- Sits between a drone's rear motor and its propeller, and sets the propeller clear of the body.
- Datum: the motor's flat rotating face, 7 mm inside the body's rear end. The propeller's hub must stand at least 6 mm behind that end.
- The motor's shaft is 8 mm and stands out 42 mm; the last 15 mm is threaded M8.
- Behind this part come the hub, 32 mm across and 14 mm long, a 1.6 mm washer and a 9.2 mm lock nut.
- Vents in the motor's face begin 14.5 mm from the axis and must stay open.
- Torque: 2.5 N·m peak, through the clamped faces.
- Outdoors; 40 a year.

This is a plain round spacer that must have parallel faces and run true, so it is turned from 6061-T6 bar and anodised.

- **Length 15 mm.** The propeller needs at least 13 mm to clear the body. The nut allows at most 42 - 14 - 1.6 - 9.2 = 17.2 mm. At 15 mm the hub stands 8 mm behind the body, and the shaft shows 2.2 mm past the nut.
- **Diameter 26 mm.** Its edge lies 13 mm from the axis, 1.5 mm inside the vents, and gives the clamped faces a good radius.
- **Grip:** at a mean radius of 9 mm and friction of 0.15, 2.5 N·m needs 2.5 / (0.15 x 0.009) = 1,850 N of clamping, which an M8 nut gives easily.
- **Bore 8 mm** to fit the shaft; 0.5 mm chamfers on the outer edges.

CAD program (build123d, mm):

```python
"""Pusher driver. Sets the propeller clear of the pod's tail"""

from build123d import *

PLATE = 3
MIN = Align.MIN
MID = Align.CENTER
CUT = Mode.SUBTRACT
FIREWALL_Y = 572
DRIVER_D = 26
PUSHER_H = 58
SHAFT_D = 8
PUSHER_Y = 648
HERE = Location()


def peg(place, d, z0, z1, mode=Mode.ADD):
    """A cylinder along a place's z."""
    with Locations(place * Pos(0, 0, z0)):
        Cylinder(d / 2, z1 - z0, align=(MID, MID, MIN), mode=mode)


DRIVER_H = PUSHER_Y - FIREWALL_Y - PLATE - PUSHER_H

with BuildPart() as part:
    peg(HERE, DRIVER_D, 0, DRIVER_H)
    chamfer(part.edges().filter_by(GeomType.CIRCLE), 0.5)
    peg(HERE, SHAFT_D, 0, DRIVER_H, CUT)

result = part.part
```
